In a robotic mower a pair of short links ties a moving scraper to the tray under the tail. This part anchors the links to the tray. Datum: ground under the axle; x forward, z up, mm.
- Link pin: 4 thick, along y, at (−191.9, 44). The links run on both sides of the middle, their inner faces at y = ±2.3.
- The links swing from 36° below to 46° above straight ahead.
- Seat: a boss, 7.4 across, at x = −206, y = 0, facing down at z = 35, for one 3.5 mm screw.
- Round it the tray's front slopes from (−219, 31) to (−179, 68).
- Must not turn on its screw, and must come off from below with a screwdriver, the pin left in place.
- Push and pull of up to 20 N when grass jams the scraper. Wet, gritty, never greased.
- 20,000 a year.

With no grease and a pin that swings in it, the eye wants acetal. Moulding gives eye, arm and plate in one piece. The pressure in the eye is low: 20 N / (4 × 4 mm) = 1.3 MPa.

A 3 mm plate lies against the boss and takes the single screw. One screw alone would let it turn, so two cheeks rise from the plate on either side of the boss. Their edges are cut to the tray's slope with 0.14 mm of play, and they meet it as soon as the clip starts to twist.

From the plate's front an arm rises to the eye. Arm and eye are 4 mm thick, which leaves 0.3 mm to each link. The eye is 8.8 mm across with a 4.3 mm hole, loose enough to keep moving with grit in it.

The plate widens from 11 mm at the front to 22 mm at the rear, which sets the cheeks apart.

The model, in OpenSCAD:

```openscad
// Tie clip. One screw holds it on the tray, called belly below, and two cheeks keep it straight; undone, it frees the tray to come off.

$fn = 96;
eps = 0.01;

WALL = 3;  // of the large mouldings
SIDES = [-1, 1];  // right, left
CLEAR = 3.9;  // for a 3.5 screw
HEM_REAR = 68;
BELLY_X = -179;  // where the belly begins
BELLY_Z = 31;
SKID_X = -219;
CUT_Z = 45;
BLADE_X = 5;
TAIL_EYE = [-151, 2];
TIE_L = 46;
TIE_PIN_D = 4;
CLIP_Z = 44;
CLIP_PLAN = [[-197, 5.5], [-213, 11, 1.5]];  // left half
CLIP_SEAT = 35;
CLIP_SCREW_X = -206;
EYE = [TAIL_EYE[0] + BLADE_X, TAIL_EYE[1] + CUT_Z];
CLIP_AT = [EYE[0] - sqrt(pow(TIE_L, 2) - pow(EYE[1] - CLIP_Z, 2)), CLIP_Z];

x = CLIP_AT[0];
z = CLIP_AT[1];
low = CLIP_SEAT - WALL;
front = CLIP_PLAN[0][0];
front_half = CLIP_PLAN[0][1];
rear = CLIP_PLAN[1][0];
half = CLIP_PLAN[1][1];
rear_r = CLIP_PLAN[1][2];
facet = [[SKID_X + 0.2, BELLY_Z], [BELLY_X + 0.2, HEM_REAR], [SKID_X, HEM_REAR]];

// A side profile (x, z) drawn to a width centred on y = 0.
module across(width) {
    rotate([90, 0, 0])
        linear_extrude(height = width, center = true)
            children();
}

// A rib from a to b in plan, standing on z0.
module rib(a, b, z0, z1, root, draft = 0.5) {
    length = norm(b - a);
    inset = (z1 - z0) * tan(draft);
    translate([(a[0] + b[0]) / 2, (a[1] + b[1]) / 2, z0])
        rotate([0, 0, atan2(b[1] - a[1], b[0] - a[0])])
            linear_extrude(height = z1 - z0, scale = [1 - 2 * inset / length, 1 - 2 * inset / root])
                square([length, root], center = true);
}

// The seat's outline, rounded at the rear corners only.
module plan() {
    hull() {
        offset(r = rear_r) offset(delta = -rear_r)
            polygon([[front, front_half], [rear, half], [rear, -half], [front, -front_half]]);
        translate([front - eps, -front_half])
            square([eps, 2 * front_half]);
    }
}

module seat() {
    difference() {
        translate([0, 0, low])
            linear_extrude(height = WALL)
                plan();
        translate([CLIP_SCREW_X, 0, low - eps])
            cylinder(d = CLEAR, h = WALL + 2 * eps);
    }
}

module cheeks() {
    difference() {
        for (side = SIDES)
            rib([rear + 1, side * (half - 1.8)], [front - 4, side * 5.7], CLIP_SEAT - 1, z + 4, 2);
        across(40) polygon(facet);
    }
}

module arm() {
    across(4)
        difference() {
            union() {
                polygon([[front - 4.5, low], [front + 2, low], [x + 4.4, z - 1.5], [x + 4.4, z], [x - 4.4, z]]);
                translate([x, z]) circle(d = 8.8);
            }
            translate([x, z]) circle(d = TIE_PIN_D + 0.3);
        }
}

union() {
    seat();
    cheeks();
    arm();
}
```
